Operators read the powder level of our laser sintering printer through a window in its control column. Please design the pane that covers this window. It should show amber and run the full height of the column, level with the black panel beside it.

The column is a painted ABS shell with a flat front. Measure from the window's lower left corner, seen from the front:

- Window: 50 mm wide, 572 mm high.
- Shell front: from 5.5 mm left of the corner, and from 169.5 mm below it to 652 mm above. The top 6 mm are rounded off.
- Door frame: ends 7 mm to the left.
- Sill: its top is 171.5 mm below.
- Black panel: 3 mm thick, on the same front, starts 58 mm to the right and has the shell's full height.

The lit sight glass is 68 mm behind the shell's front. The pane carries only its own weight and gets wiped by hand. The room is kept at 18–28 °C. No screws may show. We need 300 a year.

This pane has to pass light, look amber and lie level with a 3 mm panel. I cut it by laser from 3 mm amber acrylic. The colour is in the sheet, so wiping can't take it off, and a plain rectangle needs no tool.

It's 60 mm wide, which leaves 5 mm on each side of the window for adhesive. The gaps are 2 mm to the door frame and 3 mm to the black panel. At 821.5 mm high it runs from the shell's lower edge to its top, where the last 6 mm or so stand free over the rounding.

The pane weighs 60 × 821.5 × 3 mm³ × 1.19 g/cm³ = 176 g and has about 20,000 mm² of shell behind it, so adhesive alone holds it and no screws show.

Acrylic also suits the ABS. Over 10 K the pane grows 70 × 10⁻⁶ × 10 × 821.5 = 0.6 mm and the shell about 0.7 mm. Glass would grow less than 0.1 mm, and the bond would have to take up the difference.

The part in FreeCAD (millimetres):

```python
"""Amber strip, in the machine's coordinates: x to the right, y to the back, z up from the floor.
The window's lower left corner is at x = 551, z = 1200, and the shell's front at y = 35."""

import FreeCAD as App
import Part
from FreeCAD import Vector

WAIST = 1028.5
TOP = 1855
SEAM = 2
FACE = 32
GLASS = 3
SHELL_DRAFT = 3
SHELL_Y = FACE + GLASS
AMBER_X = (546, 606)


def block(x0, x1, y0, y1, z0, z1):
    return Part.makeBox(x1 - x0, y1 - y0, z1 - z0, Vector(x0, y0, z0))


UPPER = WAIST + SEAM

result = block(*AMBER_X, FACE, SHELL_Y, UPPER, TOP - SHELL_DRAFT)
Part.show(result)
```
